Two cross shafts work the lift of a warehouse robot. This beam carries their left ends on the cast deck and stiffens the deck beneath them. Lengths are from the robot's middle, positive forward; heights are from the deck.

- Shaft axes: at −68 and 202 mm, 25 mm high. Each runs in a lined bush 35 mm inside and 39 mm outside, with a 24 mm body and a 2 mm flange on the beam's outer face.
- Deck: M8 threads in one line at −138, −30, 76, 156 and 240 mm. Dowel sleeves, 11 mm across, stand 5.5 mm proud round the first and last. Their spacing may be 0.15 mm out.
- Moving rods pass above, no lower than 57 mm.
- Load at each shaft: up to 3.5 kN down and 5 kN lengthwise, the lengthwise forces largely opposing each other.
- 2,000 a year.

The two lengthwise forces largely oppose each other, so one stiff bar between the shafts takes most of them within itself and spares the deck. I mill it from 6061-T6 flat bar, with both bush seats bored in one holding to keep the shafts parallel.

The bar is 402 mm long and 25 mm thick, which backs the whole 24 mm of each bush. Both loads together make 6.1 kN, and the bush sees about 6,100 / (35 × 24) = 7 MPa. The height is 54 mm, 3 mm under the rods, since height gives the most stiffness.

Five M8 screws go down through it, their heads sunk 14 mm so that nothing stands up into the rods' path. The front sleeve has a round seat and fixes the beam lengthwise. The rear one stands in a slot 12 mm long, which gives 0.5 mm either way and takes up the error in spacing while still holding the beam sideways.

The part in CadQuery (millimetres):

```python
"""Left girder: x forward from the robot's middle, y up from the deck; the outer face is at -z."""

import cadquery as cq

BOTH = (1, -1)
DECK_Z = 55
CLEAR = {3: 3.4, 4: 4.5, 5: 5.5, 6: 6.6, 8: 9, 12: 13.5}
RUN = 0.04
SLEEVE_D = 11
SLEEVE_SEAT = 6.5
SLEEVE_SLOT = (12, SLEEVE_D + RUN)  # one sleeve has a round seat; any others stand in lengthwise slots
FRAME_PIN_X, SHAFT_AHEAD, SHAFT_Z = 135, 67, 80
SHAFT_BUSH_D = 39
GIRDER_T, GIRDER_H, GIRDER_FIX, GIRDER_END, GIRDER_SINK = 25, 54, (-138, -30, 76, 156, 240), 12, (14, 14)
LEAD = 0.5

SHAFT_XS = [end * FRAME_PIN_X + SHAFT_AHEAD for end in BOTH]
GIRDER_SLEEVES = [GIRDER_FIX[0], GIRDER_FIX[-1]]  # the foremost has the round seat
GIRDER_SHAFTS = [(x, SHAFT_Z - DECK_Z) for x in SHAFT_XS]

tail, nose = GIRDER_FIX[0] - GIRDER_END, GIRDER_FIX[-1] + GIRDER_END
face = GIRDER_T / 2

beam = cq.Workplane("XY", origin=(tail, 0, 0)).box(nose - tail, GIRDER_H, GIRDER_T, centered=(False, False, True))

# Shaft bores, with a lead-in at the outer face
beam = (
    beam.copyWorkplane(cq.Workplane("XY", origin=(0, 0, face)))
    .pushPoints(GIRDER_SHAFTS)
    .hole(SHAFT_BUSH_D)
    .faces("<Z")
    .edges("%CIRCLE")
    .chamfer(LEAD)
)

# Sleeve seats in the underside, with a lead-in
beam = (
    beam.copyWorkplane(cq.Workplane("XZ"))
    .moveTo(GIRDER_SLEEVES[-1], 0)
    .circle(SLEEVE_D / 2)
    .cutBlind(-SLEEVE_SEAT)
    .copyWorkplane(cq.Workplane("XZ"))
    .moveTo(GIRDER_SLEEVES[0], 0)
    .slot2D(*SLEEVE_SLOT)
    .cutBlind(-SLEEVE_SEAT)
)
seats = cq.selectors.BoxSelector((tail + 1, -1, -SLEEVE_D), (nose - 1, 1, SLEEVE_D))
beam = beam.faces("<Y").edges(seats).chamfer(LEAD)

# Fixing holes, sunk from the top
beam = (
    beam.copyWorkplane(cq.Workplane("ZX", origin=(0, GIRDER_H, 0)))
    .pushPoints([(0, x) for x in GIRDER_FIX])
    .cboreHole(CLEAR[8], *GIRDER_SINK)
)

result = beam
```
